When a pilot takes the lower deck off an upturned quadcopter, the four arms would tip and their roots lift off the deck beneath. Your part stops that.

It sits in a window of the lower deck, which is 2.5 mm thick, directly against the roots. They meet at the frame centre in four square corners, along the X (forward) and Y axes, with their points cut off 2.7 mm along each axis to let a screw through. One countersunk M3 screw at the centre, with a 6.72 mm head, holds your part, and its head must not stand out. It is tightened to 0.5 N m. Arm screws with 5.7 mm heads bear on the deck at (±5.25, ±6.94) and need deck under them, so stay narrow there.

Each root pushes with no more than 2 N. With the deck on, the arm screws and the deck are sized to take the flight and crash loads without your part. One per frame, 500 a year.

The roots' push is slight beside the pull of the key's own screw: 0.5 N m on an M3 thread gives about 0.5 / (0.2 × 0.003) = 830 N. The 90° countersink turns that into some 830 / 2π = 130 N of tension on each side of the hole, over about 4.8 mm² of sheet. That is under 30 MPa, which carbon-epoxy bears easily, so the neighbours decide the shape. The key is a strip 19.2 mm long, laid fore and aft so that it overlaps all four roots. It is 5.7 mm wide beside the arm screws, which leaves the deck under their heads.

A strip of that width couldn't hold a 6.72 mm countersink, so the middle swells to about 8.3 mm and keeps some 0.8 mm on each side of the head. The countersink is 1.8 mm deep in 2.5 mm of sheet, so the head lies flush.

It is drilled, countersunk and routed underside up, in one setting. The flight piece is carbon-epoxy, like the sheet around it; phenolic laminate is for trial fits. The rounded ends drop into the window easily.

The model, in OpenSCAD:

```openscad
// Key. Holds the four roots against the mid plate while the bottom plate is off. Drawn underside up.

$fn = 96;
eps = 0.01;

PLATE_T = 2.5;
M3_CLEAR = 3.2;
SUNK_HEAD_D = 6.72;  // ISO 10642 M3
KEY_L = 19.2;
KEY_W = 5.7;
KEY_END_R = 2.6;
KEY_SWELL = [[4, KEY_W / 2, 6], [0, 4.5, 4.5]];  // [x, y, radius]

function reversed(list) = [for (i = [len(list) - 1 : -1 : 0]) list[i]];

function other_side(corners) = [for (c = reversed(corners)) [c[0], -c[1], c[2]]];

// Corners on the middle line are not repeated.
function other_end(corners) = [for (c = reversed(corners)) if (c[0] != 0) [-c[0], c[1], c[2]]];

// A half, and its mirror image across the x axis.
function whole(half) = concat(half, other_side(half));

function unit(v) = v / norm(v);

// The arc that rounds corner p, between its neighbours a and b.
function corner_arc(a, p, b, r) =
    let (
        u = unit(a - p),
        v = unit(b - p),
        half_angle = acos(u * v) / 2,
        centre = p + unit(u + v) * r / sin(half_angle),
        from = p + u * r / tan(half_angle) - centre,
        start = atan2(from[1], from[0]),
        sweep = sign(cross(p - a, b - p)) * (180 - 2 * half_angle),
        steps = ceil($fn * abs(sweep) / 360)
    )
    [for (i = [0 : steps])
        let (angle = start + sweep * i / steps)
        centre + r * [cos(angle), sin(angle)]];

module outline(corners) {
    n = len(corners);
    xy = [for (c = corners) [c[0], c[1]]];
    polygon([
        for (i = [0 : n - 1])
            each corner_arc(xy[(i + n - 1) % n], xy[i], xy[(i + 1) % n], corners[i][2])
    ]);
}

// A 90 degree countersunk hole, down from z = 0.
module countersunk_hole(d, head_d, depth) {
    sink = (head_d - d) / 2;
    translate([0, 0, -depth - eps])
        cylinder(d = d, h = depth + 2 * eps);
    translate([0, 0, -sink])
        cylinder(r1 = d / 2, r2 = head_d / 2 + eps, h = sink + eps);
}

KEY_QUARTER = concat([[KEY_L / 2, KEY_W / 2, KEY_END_R]], KEY_SWELL);
KEY_OUTLINE = whole(concat(KEY_QUARTER, other_end(KEY_QUARTER)));

module key() {
    difference() {
        linear_extrude(PLATE_T)
            outline(KEY_OUTLINE);
        translate([0, 0, PLATE_T])
            countersunk_hole(M3_CLEAR, SUNK_HEAD_D, PLATE_T);
    }
}

key();
```
